Moving a milling head's quill through its full 150 mm stroke takes 37.5 turns of a handwheel. The handle must therefore revolve on its pin, so that it stays still in the hand.

The pin stands on the wheel, 83 mm from the centre, and points toward the operator. Measured from the front of the pin's 18 mm collar, its journal is 9.95 mm across and 56 mm long. A groove with its middle 8 mm from the collar, 1.1 mm wide and 8.2 mm across its floor, holds a round-wire snap ring, 0.8 mm thick and 10.8 mm across when free. The ring must keep the handle on, and the handle has to go on by a plain push, as nothing can be reached from the front afterwards.

Hand force is about 28 N, and never above 80 N. Gloves, a little oil and iron dust are normal. Nothing stands in front of the wheel to limit the handle's length. 60 are needed a year.

For so many turns the grip has to fill the hand. It is 82 mm long, about a palm's width, and swells from a waist of 16 mm to a ball end 26 mm across, which keeps the hand from slipping off.

The bore is reamed to 10 mm and 57 mm deep, so the handle turns with 0.05 mm of play along the whole journal and doesn't wobble. It stops short of the ball end, which stays closed against dust. Round the bore at least 2.8 mm of wall remains, ample for 80 N.

Inside, a groove 10.8 mm across and 0.8 mm wide takes the outer half of the snap ring. The bore's mouth is opened to 12 mm at 45°, so a push squeezes the ring into the pin's groove until it springs out again. The handle then floats 0.2 mm off the collar and doesn't drag.

It is turned from free-cutting steel, polished and chromed for a smooth, rust-free grip.

The part in CadQuery (millimetres):

```python
"""Wheel handle. Revolves on its pin, where a snap ring keeps it.

Heights are measured from the wheel's face under the pin's collar, 6 mm behind the collar's front; z points toward the operator.
"""

import math

import cadquery as cq

REAMING = 0.2  # left in a hole for the reamer
HANDLE_LENGTH = 88
HANDLE_D = 26
HANDLE_COLLAR = (18, 6)
HANDLE_BELLY = (10.5, 50)
HANDLE_JOURNAL, HANDLE_FLOAT = (10, 62), 0.2  # diameter, where it ends; end play
SNAP_RING = (10.8, 0.8)
SNAP_RING_Z = 14


def drill(z, diameter, depth):
    """Blind hole that ends in the drill's point."""
    r = diameter / 2
    return (
        cq.Workplane("XZ", origin=(0, 0, z))
        .polyline([(0, 0), (r, 0), (r, depth), (0, depth + 0.6 * r)])
        .close()
        .revolve(360, (0, 0), (0, 1))
    )


def bore(z, diameter, depth):
    return cq.Workplane("XY", origin=(0, 0, z)).circle(diameter / 2).extrude(depth)


def ream(body, z, diameter, depth):
    return body.cut(drill(z, diameter - REAMING, depth + 1)).cut(bore(z, diameter, depth))


(collar, height), (seat, end), ball = HANDLE_COLLAR, HANDLE_JOURNAL, HANDLE_D / 2
foot = height + HANDLE_FLOAT
diagonal = ball * math.sqrt(0.5)

handle = (
    cq.Workplane("XZ")
    .moveTo(0, HANDLE_LENGTH)
    .threePointArc((diagonal, HANDLE_LENGTH - ball + diagonal), (ball, HANDLE_LENGTH - ball))
    .tangentArcPoint(HANDLE_BELLY, relative=False)
    .tangentArcPoint((collar / 2, foot), relative=False)
    .lineTo(seat / 2 + 1, foot)
    .lineTo(0, foot + seat / 2 + 1)
    .close()
    .revolve(360, (0, 0), (0, 1))
)
handle = ream(handle, foot, seat, end - height + 1)
handle = handle.cut(bore(SNAP_RING_Z - SNAP_RING[1] / 2, *SNAP_RING))

result = handle
```
